When a chair's writing tablet drops into the hollow side, its edge lands on a rubber bumper. This piece carries the bumper.

- Bumper: bought, 28 mm across, held by one M5 screw that reaches 6.4 mm past its base.
- The bumper's base is centred 15.2 mm out from the outer face of a steel post and faces forward and down, 63° below the horizontal.
- The post is 30 mm wide, of structural steel tube, and leans back 13°. Measured rearward along the plane of the bumper's base, its front flank begins 20 mm behind the bumper's centre.
- The side's outer panel is 32 mm from the post's face.
- Load: a careless shove on the stowed tablet, 270 N square onto the bumper.
- One per chair, 2,000 a year; dry and out of sight.

The bumper sits beside the post and ahead of it, so the piece has to reach both ways. A plain length of 30 × 8 mm flat bar does it, standing on edge against the post's outer face.

The 30 mm width covers the 28 mm bumper and leaves 2 mm to the outer panel. The bar is 66 mm long: 16 mm ahead of the bumper's centre, to back its whole base, and 50 mm behind it, so that about 30 mm lies on the post for welding.

The 270 N acts 15 mm out from the post and some 35 mm ahead of the weld's middle. Bending and twist together stay under about 40 MPa, so mild steel S235 is enough. The 8 mm thickness also gives the M5 screw a full thread, tapped straight into the bar with no nut to hold in the narrow pocket.

It is sawn, drilled and tapped, then welded on and powder coated with the frame, with a plug in the thread to keep the powder out.

The part in CadQuery (millimetres):

```python
"""Stop tab. It stands on the rear post, across the pocket, and backs the bumper.

The origin is the middle of the bumper's base: x runs rearward along the base, y toward the post and z out through the bumper.
"""

import cadquery as cq

SIDE_W = 80
CLOTH = 1  # the side's cover, over a foam pad and a plywood cheek
PAD = 4
CHEEK = 9
CORE = SIDE_W / 2 - CLOTH  # this and the next two are depths from the side's middle plane
BOX = CORE - PAD
CAVITY = BOX - CHEEK
TUBE_H = 20
FRAME = CAVITY - TUBE_H  # depth of the frame's outer face
PLATE, JOINT_GAP = 4, 22.4  # of the tablet's joint: the thickness of its two walls, and the gap between them
JOINT_BACK = JOINT_GAP / 2 + PLATE
ROD_DEPTH = FRAME - JOINT_BACK
TAB_X, TAB_W, TAB_T = (-16, 50), 30, 8

foot = FRAME - ROD_DEPTH
tab = (
    cq.Workplane("XY", origin=(TAB_X[0], foot - TAB_W, -TAB_T))
    .box(TAB_X[1] - TAB_X[0], TAB_W, TAB_T, centered=False)
    .faces(">Z")
    .workplane(origin=(0, 0, 0))
    .hole(2 * 2.5)
)

result = tab
```
